The end of a 4 mm aramid rope winds round this drum, so that friction takes nearly all of its pull before a small clamp holds the tail. It belongs to a camera dolly that flies on four ropes; 48 are needed a year.

- Pull: 1.2 kN, tangent to the drum.
- The rope arrives on one side and leaves on the opposite side. These two centre lines are 76 mm apart.
- At most 75 N may be left for the clamp, with friction of 0.1.
- The drum stands on a flat plate, 84 mm across and 6 mm thick, which guides the rope on that side. The plate has a central hole of 59 mm and eight 3.4 mm holes on a 65 mm circle.
- A safety rope of 4 mm runs through the middle and must not chafe.
- Rain and sun.

Centre lines 76 mm apart fix the drum at 72 mm for a 4 mm rope. Leaving on the opposite side means a half turn more than a whole number. Three and a half turns would leave 1,200/e^(0.1 × 22) = 133 N, which is too much. Four and a half leave 71 N. They take 5.5 rope widths, 22 mm, so the drum is 23 mm wide.

It is a turned ring of 7075. The plate guides one side, so only the far side has a flange, 3 mm thick and 6 mm high. The 56 mm bore leaves an 8 mm wall, enough for eight M3 threads 8 mm deep, and its outer edge has a 1.5 mm chamfer for the safety rope. The spigot's inner edge is rounded to a radius of 0.8 mm, for which the spigot's 1.5 mm wall has room: a sharp edge could cut the safety rope. Chafing there is still to be tested.

A 6 mm spigot centres the drum in the plate and takes the direct pull. It ends flush with the plate's far face: with 3 mm, a safety rope that leaves at more than 22° to the drum's axis would rub on the edge of the plate's hole. The rope also tries to turn the drum with 1,200 × 0.038 = 46 N m, which is 175 N at each screw.

The part in CadQuery (millimetres):

```python
"""Rope drum."""

import cadquery as cq

PITCH = {2.5: 0.45, 3: 0.5, 4: 0.7, 5: 0.8, 6: 1, 8: 1.25, 12: 1.75}
LEAD_IN = 0.5
SLIP = 0.04
RING_D = 84
DRUM_D = 72
DRUM_BORE = 56
DRUM_W = 23
DRUM_FLANGE = 3
DRUM_PILOT, DRUM_SCREW_R, DRUM_SCREWS = 59, 32.5, 8


def tap_drill(d):
    return round(d - PITCH[d] + 0.01, 1)


def tapped(places, d, depth):
    """A blind thread, with its tap drill three pitches deeper."""
    thread = places.circle(d / 2).extrude(depth)
    drill = places.circle(tap_drill(d) / 2).extrude(depth + 3 * PITCH[d])
    return thread.union(drill)


top, pilot = DRUM_W + DRUM_FLANGE, DRUM_PILOT - 2 * SLIP

drum = (
    cq.Workplane("XZ")
    .polyline([
        (DRUM_BORE / 2, -6),
        (pilot / 2 - LEAD_IN, -6),
        (pilot / 2, -6 + LEAD_IN),
        (pilot / 2, 0),
        (DRUM_D / 2, 0),
        (DRUM_D / 2, DRUM_W),
        (RING_D / 2 - 0.8, DRUM_W),
        (RING_D / 2, DRUM_W + 0.8),
        (RING_D / 2, top - 0.8),
        (RING_D / 2 - 0.8, top),
        (DRUM_BORE / 2 + 1.5, top),
        (DRUM_BORE / 2, top - 1.5),
    ])
    .close()
    .revolve(360, (0, 0, 0), (0, 1, 0))
)
# the safety rope runs over the spigot's inner edge
drum = drum.faces("<Z").edges(cq.selectors.RadiusNthSelector(0)).fillet(0.8)

drum_screws = cq.Workplane("XY").polarArray(DRUM_SCREW_R, 180 / DRUM_SCREWS, 360, DRUM_SCREWS)
result = drum.cut(tapped(drum_screws, 3, 8))
```
